A camera head tilts on one side support only, and that support is your part. Datum: the top of the plate it stands on, and its own inner face, which is 3 mm from the head.

The tilt axis is 78 mm up. The head's trunnion enters from the inner side. Its collar stops 1 mm short of the face, a 17.5 mm shoulder ends 1.5 mm inside it, and then a 15 mm journal runs to 11.5 mm. An 8 mm motor shaft comes through the trunnion and ends 20 mm from the inner face. An 8 mm thick cap on the outside holds it still, with two M3 screws 6 mm either side of the axis and 21 mm below it.

The base plate has two M4 countersunk holes, 34 mm apart, centred under the axis and 6 mm outward from the inner face.

The head weighs about 1.5 kg, its middle 36 mm from the inner face. Allow 5 g shocks and 1 N m from the motor. Build quantity is 60 a year.

One support must resist the head's overhang: 1.5 × 9.81 × 5 × 0.0425 = 3.1 N m in a shock. Two 6802 bearings, side by side, take it as about 630 N each, which leaves them little room for harder knocks. The plate has plenty: about 6 MPa across its 18 mm hole.

It is milled from 12 mm 6061-T6 plate, which puts the cap exactly over the motor shaft's last 8 mm. The outline tapers from a 48 mm base to a 16 mm radius round the axis, 4 mm of wall outside the bearings.

Their 24 mm seat is bored from the outside and stops at a 1.5 mm lip. The lip's 22 mm hole clears the trunnion's shoulder. M4 threads 12 mm deep in the foot and two M3 threads for the cap complete it.

CAD program (CadQuery, mm):

```python
"""Upright. y is up from the yoke plate; the head's trunnion goes in along z."""

import math
import cadquery as cq

LEAD_IN = 0.4
BEARINGS = {"6001": (12, 28, 8), "6005": (25, 47, 12), "6802": (15, 24, 5), "6805": (25, 37, 7), "6807": (35, 47, 7), "6808": (40, 52, 7), "708": (8, 22, 7), "7901": (12, 24, 6),
            "QJ203": (17, 40, 12), "32005": (25, 47, 15), "NCF3005": (25, 47, 16), "HK1212": (12, 18, 12), "HK2012": (20, 26, 12)}
UPRIGHT_T = 12
TILT_AHEAD, TILT_UP = 35, 78
UPRIGHT_SCREW_Y = (-52, -18)
TILT_BEARING = "6802"
TILT_BEARING_Z = (1.5, 6.5)
TILT_CAP_SCREWS = ((-6, -21), (6, -21))
PITCH = {3: 0.5, 4: 0.7, 5: 0.8, 6: 1, 8: 1.25, 10: 1.5, 16: 2, 17: 1, 22: 1, 30: 1.5}
SNUG = 0.01

HALF_FOOT = 24
HEAD_R = 16

# The direction of the outward normal on the right flank, which is tangent to the head
normal = math.atan2(TILT_UP, -HALF_FOOT) - math.acos(-HEAD_R / math.hypot(HALF_FOOT, TILT_UP))
tangent_x = HEAD_R * math.cos(normal)
tangent_y = TILT_UP + HEAD_R * math.sin(normal)

upright = (
    cq.Workplane("XY")
    .moveTo(-HALF_FOOT, 0)
    .lineTo(HALF_FOOT, 0)
    .lineTo(tangent_x, tangent_y)
    .threePointArc((0, TILT_UP + HEAD_R), (-tangent_x, tangent_y))
    .close()
    .extrude(UPRIGHT_T)
)

top = cq.Workplane("XY", origin=(0, 0, UPRIGHT_T))

# The bearing's bore with a lead-in
upright = (
    upright.copyWorkplane(top)
    .pushPoints([(0, TILT_UP)])
    .hole(BEARINGS[TILT_BEARING][1] - SNUG, UPRIGHT_T - TILT_BEARING_Z[0])
    .edges(cq.selectors.NearestToPointSelector((0, TILT_UP, UPRIGHT_T)))
    .chamfer(LEAD_IN)
)

upright = upright.copyWorkplane(top).pushPoints([(0, TILT_UP)]).hole(22)
upright = upright.copyWorkplane(top).pushPoints([(0, 34)]).hole(18)
upright = upright.copyWorkplane(top).pushPoints([(x, y + TILT_UP) for x, y in TILT_CAP_SCREWS]).hole(3)

# Blind threads, with the tap drill's hole below them
foot = cq.Workplane("XZ", origin=(0, 0, UPRIGHT_T / 2))
screws = [(y + TILT_AHEAD, 0) for y in UPRIGHT_SCREW_Y]
upright = upright.copyWorkplane(foot).pushPoints(screws).hole(4, 12)
upright = upright.copyWorkplane(foot).pushPoints(screws).hole(4 - PITCH[4], 12 + 2 * PITCH[4])

result = upright
```
